Six identical plates in a row carry the suction cups of a carton gripper, three cups to a plate.

- Plates follow one another every 164 mm along the beam and must not touch.
- Each cup is 38 mm across. Its stem has an M10 × 1 thread and is clamped through the plate by a nut 16 mm across flats.
- The cups of all six plates should form an even row, and no cup may stick out past its plate's edge.
- An arm 24 mm wide lies on the back. Two M5 × 10 screws pass through 5 mm of arm into the plate. From the plate's centre they sit at (50, 26) and (64, 26) mm, the first figure across the beam and the second along it.
- Each cup pulls with up to 96 N.
- The plate rides at the end of a robot arm, so its mass counts against the payload.
- 3,000 a year.

A flat disc of 5052-H32 is light and is laser-cut without tooling. At 160 mm across it leaves 4 mm to the next one.

The stems' holes are 10.2 mm, at (30, −52), (−4, 0) and (30, 52). Along the beam the cups then follow every 52 mm within a disc and 60 mm from one disc to the next, close to an even row. The outer cups reach 79 mm from the centre, just inside the rim. Their nuts also clear the arm, whose edge lies 14 mm from the nearest stem's centre.

The thickness is 5 mm because the M5 screws thread straight into the disc, with 5 mm of screw left beyond the arm. That saves loose nuts. Three cups pull 289 N about 46 mm from the screws, or 13 N m. Over the disc's full width there, some 100 mm, this would be only 32 MPa, but the arm holds no more than 24 mm of it, and a screw's hole takes 5 mm of those. The pull bends the disc two ways there. Across the arm's width, at the nearer screw, its lever is 31 mm: 9.1 N m over 19 mm of metal, or about 114 MPa. Along the arm's length the lever is 26 mm: 7.5 N m over 34 mm less two holes, or about 75 MPa. 5052-H32 yields at 160 MPa or more, so the disc holds, but one of 4 mm would not. The disc also has two plain 6 mm holes and two of 5 mm. It is painted.

CAD program (OpenSCAD, mm):

```openscad
// Front disc.

$fn = 256;

DISC_D = 160;
DISC_T = 5;
HANGER_X = 26;
FRONT_STEMS = [[30, -52], [-4, 0], [30, 52]];
DISC_SCREWS = [for (u = [50, 64]) [u, HANGER_X]];
eps = 0.01;

module holes(d, points) {
    for (p = points)
        translate([p[0], p[1], -eps])
            cylinder(d = d, h = DISC_T + 2 * eps);
}

module front_disc() {
    difference() {
        cylinder(d = DISC_D, h = DISC_T);
        holes(10.2, FRONT_STEMS);
        holes(6, [[-40, -40], [-40, 40]]);
        holes(5, [for (p = DISC_SCREWS) [p[0], -p[1]]]);
        holes(5, DISC_SCREWS);  // tapped M5
    }
}

front_disc();
```
